Small job: a cover around the point where a 6.5 mm calibration cable leaves an instrument's front panel.

The panel is 3 mm thick and painted light grey. Measured from the middle of its lower edge, it has a 12.3 mm hole at z 12 for an M12 cable gland. Bend reliefs leave two open slits beside this hole, one on each side, from x 18 to x 21 and from the lower edge up to z 9. They look unfinished and let in dust, so they should disappear.

The gland seats with a 15 mm hexagon outside. Its thread is 12 mm long and takes a 6 mm nut behind the panel. Nothing else stands near it below z 40, but nothing may hang below its lower edge. 40 a year.

The gland already clamps everything at this spot, so the cover can be a loose plate under it, with no screws of its own. It is laser-cut from 5052-H32 sheet and powder coated to match the panel.

Thickness is limited by the gland: 12 mm of thread less 6 mm of nut and 3 mm of panel leaves 3 mm. A 1.5 mm plate keeps the nut fully on its thread.

The plate is 45 mm wide, so it reaches x ±22.5, 1.5 mm past the outer edges of both slits at x ±21. It runs from the panel's lower edge to z 23, which covers the slits' upper ends by 14 mm and leaves 11 mm above the hole's centre. The hole is 12.3 mm, like the panel's. Corners are rounded to 1 mm so that they do not catch a sleeve.

The plate hides the slits from the front only. Left empty, their lower ends, 3 x 3 mm each, would stay open at the panel's lower edge and still let in dust. Once the plate is clamped on, both slits are filled from behind with neutral-cure silicone, flush with that edge and out to the plate's ends, where the panel's bends curve away behind it.

A 42 mm plate would have no overlap at the slits' outer edges. The two 12.3 mm holes let it sit up to 0.3 mm off on the 12 mm thread, which would bare a strip of one slit, and its rounded corners would bare the slits' lower outer corners. Corners and play together take 1.3 mm of the 1.5 mm on each side. A flat bar must be held against the lower edges of plate and panel while the nut is tightened, so that the plate does not hang below the panel.

The part in CadQuery (millimetres):

```python
"""Cable plate, from the centre of its hole on the face that lies on the panel; y is up, and z points away from the panel."""

import cadquery as cq

THIN = 1.5
CABLE_Z = 12
CABLE_PLATE = (42, 23)  # across the outer edges of the panel's slits, and its height
SLIT_LAP = 1.5  # past each slit, for the rounded corners and the play on the gland


def make_cable_plate():
    width, height = CABLE_PLATE[0] + 2 * SLIT_LAP, CABLE_PLATE[1]
    return (
        cq.Workplane("XY")
        .center(0, height / 2 - CABLE_Z)
        .rect(width, height)
        .extrude(THIN)
        .edges("|Z")
        .fillet(1)
        .cut(cq.Workplane("XY").circle(12.3 / 2).extrude(THIN))
    )


result = make_cable_plate()
```
